Design the rail that forms either side of a cabinet's base, 1300 mm long and 150 mm high; one part should serve left and right, 400 a year. Heights are from the floor and lengths from the rail's middle. Three cross members bolt to its inside with M10 at 0 and ±622 mm, at heights of 36 and 124 mm. Two fork boxes, centred at ±356 mm with undersides at 107 mm, bolt on with M10 at 63 mm either side of their centres, 124 mm high. Forks of 150 x 50 mm enter below them. Frame posts stand on top, on M10 bolts 32 mm in from the outer face: at ±562 and ±602 mm, and at 15 and 85 mm towards the cabinet's rear. There is no reaching under the top for a spanner once the base is built. Lifted by its forks, the 1070 kg cabinet puts 5.2 kN on each rail.

A channel gives both a flat side for the cross members and a shelf for the posts. I laser-cut it from 4 mm S235 and fold 55 mm flanges inward at top and bottom. They stop 8 mm short of each end.

Two windows of 188 x 64 mm end at 107 mm, level with the fork boxes, so the forks bear along the boxes and not only on this edge. If the boxes take it all, their four bolts share 5.2 kN, or 1.3 kN each. The bolt holes keep 11.5 mm of web above the window.

The middle post's bolts are off centre, so a left and a right rail would differ. I cut those two holes on both sides of the middle, eight holes in the top flange in all, and the same blank then serves either side. Weld nuts go under the six that are used, because no spanner reaches there. The rail is powder coated with the nuts masked.

The part in FreeCAD (millimetres):

```python
"""Side rail. X runs along it from its middle, Y up from the floor, and Z outward from its outer face."""

import FreeCAD as App
import Part
from FreeCAD import Vector

BASE_T = 4
BASE_DEPTH = 1300
BASE_H = 150
FORK_W, FORK_H, FORK_Z, FORK_PITCH = 188, 64, 75, 712
RAIL_TAB, RAIL_BOLT_Z, GUIDE_BOLT = 28, (36, 124), 63
FOOT_IN, FOOT_Y = 32, ((48, 88), (665, 735), (1212, 1252))  # bolts of the posts' feet
CLEAR_M10 = 11

FLANGE_DEPTH = 55
FLANGE_L = BASE_DEPTH - 4 * BASE_T
BEND_R = 2 * BASE_T  # outside radius of the folds

RAIL_BOLTS = [(s * (BASE_DEPTH / 2 - RAIL_TAB), z) for s in (-1, 0, 1) for z in RAIL_BOLT_Z]
GUIDE_BOLTS = [(s * FORK_PITCH / 2 + u, RAIL_BOLT_Z[1]) for s in (-1, 1) for u in (-GUIDE_BOLT, GUIDE_BOLT)]
FOOT_BOLTS = [(y - BASE_DEPTH / 2, -FOOT_IN) for post in FOOT_Y for y in post]
FOOT_BOLTS += [(BASE_DEPTH / 2 - y, -FOOT_IN) for y in FOOT_Y[1]]  # the middle post of the opposite side


def fold_edges(box):
    """The two long edges on the outer side of a box."""
    return [e for e in box.Edges if e.BoundBox.XLength > 1 and e.CenterOfMass.z > -FLANGE_DEPTH / 2]


# Channel with both flanges folded inward, towards -Z
inside = Part.makeBox(
    FLANGE_L, BASE_H - 2 * BASE_T, FLANGE_DEPTH - BASE_T, Vector(-FLANGE_L / 2, BASE_T, -FLANGE_DEPTH)
)
inside = inside.makeFillet(BEND_R - BASE_T, fold_edges(inside))
rail = Part.makeBox(FLANGE_L, BASE_H, FLANGE_DEPTH, Vector(-FLANGE_L / 2, 0, -FLANGE_DEPTH))
rail = rail.makeFillet(BEND_R, fold_edges(rail)).cut(inside)

# The web runs past the flanges at both ends, between the reliefs
web = Part.makeBox(BASE_DEPTH, BASE_H - 2 * BEND_R, BASE_T, Vector(-BASE_DEPTH / 2, BEND_R, -BASE_T))
rail = rail.fuse(web).removeSplitter()

# Fork windows
windows = []
for s in (-1, 1):
    corner = Vector(s * FORK_PITCH / 2 - FORK_W / 2, FORK_Z - FORK_H / 2, -BASE_T)
    window = Part.makeBox(FORK_W, FORK_H, BASE_T, corner)
    windows.append(window.makeFillet(10, [e for e in window.Edges if e.BoundBox.ZLength > 1]))
rail = rail.cut(windows)

# Bolt holes in the web and in the upper flange
web_holes = [
    Part.makeCylinder(CLEAR_M10 / 2, BASE_T, Vector(x, y, -BASE_T))
    for x, y in RAIL_BOLTS + GUIDE_BOLTS
]
foot_holes = [
    Part.makeCylinder(CLEAR_M10 / 2, BASE_T, Vector(x, BASE_H, z), Vector(0, -1, 0))
    for x, z in FOOT_BOLTS
]
rail = rail.cut(web_holes + foot_holes)

result = rail
Part.show(result)
```
